Between a truck's drive shaft and its bought wheel sits this hub. Take the wheel's mid-plane as datum, with the gearcase on the plus side, its face at 38 mm. The shaft is 28 mm thick, with an 8 mm key 56 mm long, a shoulder at +35 mm and a spacer at -35 mm. The wheel's iron web lies from +3 to +17 mm and has a 56 mm bore and five 11 mm holes on an 80 mm circle. The wheel must slide off to the minus side while the hub stays on the shaft. It transmits 214 Nm at peak and carries 6.5 kN. 150 are made a year.

The hub fills the 70 mm between shoulder and spacer, so these two keep it in place without a fastener of its own.

Its flange must stand behind the web, on the gearcase side, or the wheel could not come off. It runs from +17 to +35 mm, 104 mm across, with five M10 threads right through its 18 mm. Next to it a 17 mm land, 55.94 mm in diameter, centres the web. The rest is 48 mm, well inside the wheel's bore, so that the wheel passes freely.

Torque goes through the key: 214 Nm at 14 mm radius is 15.3 kN, and on about 48 x 3 mm of the key's side that is 106 MPa. C45 bears it without hardening.

Turning from bar makes every diameter concentric with the bore. The keyway is broached and the hub blackened.

CAD program (FreeCAD, mm):

```python
"""Wheel hub."""

import math
import FreeCAD as App
import Part
from FreeCAD import Vector

KEYWAY = {12: (4, 2.5, 1.8), 20: (6, 3.5, 2.8), 28: (8, 4, 3.3)}  # DIN 6885: width, depth in the shaft, depth in the hub
SLIP = 0.03
WHEEL_W = 70
WHEEL_BORE = 56
WHEEL_WEB = (3, 17)
HUB_D = 104


def circle(count, d, first=0):
    return [polar(d / 2, first + k * 360 / count) for k in range(count)]


def polar(r, angle):
    return r * math.cos(math.radians(angle)), r * math.sin(math.radians(angle))


WHEEL_HOLES = circle(5, 80, 36)


def steps(*lands, edge=0.5, start=0):
    """The contour (diameter, z) of lands (diameter, length), with a chamfer at each end; a negative edge chamfers a bore."""
    points, z = [], start
    for d, length in lands:
        points += [(d, z), (d, z + length)]
        z += length
    if edge:
        points[:1] = [(lands[0][0] - 2 * edge, start), (lands[0][0], start + abs(edge))]
        points[-1:] = [(lands[-1][0], z - abs(edge)), (lands[-1][0] - 2 * edge, z)]
    return points


def turned(outer, inner):
    points = [Vector(d / 2, 0, z) for d, z in outer + inner[::-1]]
    profile = Part.Face(Part.makePolygon(points + points[:1]))
    return profile.revolve(Vector(0, 0, 0), Vector(0, 0, 1), 360)


def rounds(points, d, low, high):
    return [Part.makeCylinder(d / 2, high - low, Vector(x, y, low)) for x, y in points]


def keyway(d, low, high):
    width, _, depth = KEYWAY[d]
    return Part.makeBox(d / 2 + depth, width, high - low, Vector(0, -width / 2, low))


WHEEL_HUB_SHAPE = (steps((48, WHEEL_W / 2), (WHEEL_BORE - 2 * SLIP, WHEEL_WEB[1]), (HUB_D, WHEEL_W / 2 - WHEEL_WEB[1]), edge=1, start=-WHEEL_W / 2),
                   steps((28, WHEEL_W), edge=-1, start=-WHEEL_W / 2))

part = turned(*WHEEL_HUB_SHAPE)
for hole in rounds(WHEEL_HOLES, 10, WHEEL_WEB[1], WHEEL_W / 2):
    part = part.cut(hole)
part = part.cut(keyway(28, -WHEEL_W / 2, WHEEL_W / 2))

result = part.removeSplitter()
Part.show(result)
```
